Each driven wheel of a 400 g robot car has its own half-axle. Distances run outward from the car's middle plane, in mm.

- 0.9 to 3.8: blind plastic seat, 3.1 bore
- 7 to 13: a gear with a 3.1 bore turns freely on it
- 13.3 to 18.1: output gear, 3.05 bore, fixed to it and put on from the inner end
- 19.5 to 23.5: plastic bearing, 3.1 bore, slipped on from the outer end
- 50 to 61.2: wheel hub's guide bore, tapered 3.32 to 3.08, free on the shaft
- 61.2 to 67.2: wheel hub, tapered bore 2.76 to 2.64, pushed on by hand

The wheel's mid-plane is at 65. It carries 15 N from a leaning hand, and about twice that when the car drops 100 mm. Torque reaches 0.11 N m. A 100 N push or pull on the wheel must go into the seat or the bearing's inner face, not into a gear. 20,000 a year; dry rooms.

At the bearing's outer face the wheel acts on a lever of 41.5 mm. The hand gives 622 N mm, or 235 MPa in a 3 mm shaft, and the drop about twice that. So the axle is 23MnB4, quenched and tempered to 34 HRC, good for about 900 MPa.

It is cut from wire and cold headed, because the one feature much larger than the shaft is a collar of 5 x 1.2 mm, quickly gathered in a blow. The output gear is pressed up to its inner side. Its outer side takes a pull on the wheel against the bearing's face. A push ends on the plain inner end, in the seat.

Two straight knurls carry the torque. The one under the gear is rolled on 3.1 mm and rises to 3.35. The hub's is rolled on a reduced end of 2.7 mm and rises only to 2.95, so it passes the 3.1 mm bearing. Overall length is 66.2 mm.

CAD program (CadQuery, mm):

```python
"""Axle."""

import cadquery as cq

WHEEL_X = 65
HUB_BORE_END = 2.2
HUB_GRIP = 6
AXLE_D = 3
CASE_HALF = 21.5
COVER_FLOOR = 2
SEAT_FLOOR = 0.9  # plastic under the axle's blind seat
GEAR_L = 6
GEAR_PLAY = 0.2
GEAR_START = 4
GEAR_STEP = (GEAR_L + GEAR_PLAY) / 2
AXLE_START, AXLE_CHAMFER = SEAT_FLOOR + 0.1, 0.3
AXLE_L = WHEEL_X + HUB_BORE_END - AXLE_START
COLLAR_D, COLLAR_T = 5, 1.2
OUTPUT_START = GEAR_START + 3 * GEAR_STEP
OUTPUT_L = CASE_HALF - COVER_FLOOR - GEAR_PLAY - COLLAR_T - OUTPUT_START
GEAR_KNURL_D, HUB_KNURL_D = 3.1, 2.7
GEAR_KNURL = (OUTPUT_START + 0.5 - AXLE_START, OUTPUT_START + OUTPUT_L - 0.5 - AXLE_START)
HUB_KNURL = (AXLE_L - HUB_GRIP, AXLE_L - 1)


def axle_profile():
    """Radius and length from the inner end; the knurls are drawn at the diameter that they are rolled on."""
    r, gear, hub, c = AXLE_D / 2, GEAR_KNURL_D / 2, HUB_KNURL_D / 2, AXLE_CHAMFER
    collar = OUTPUT_START + OUTPUT_L - AXLE_START
    return [
        (0, 0), (r - c, 0), (r, c), (r, GEAR_KNURL[0] - c), (gear, GEAR_KNURL[0]), (gear, collar), (COLLAR_D / 2, collar),
        (COLLAR_D / 2, collar + COLLAR_T), (r, collar + COLLAR_T), (r, HUB_KNURL[0] - 3 * c), (hub, HUB_KNURL[0] - 2 * c),
        (hub, AXLE_L - c), (hub - c, AXLE_L), (0, AXLE_L)]


result = cq.Workplane("XZ").polyline(axle_profile()).close().revolve(360, (0, 0), (0, 1))
```
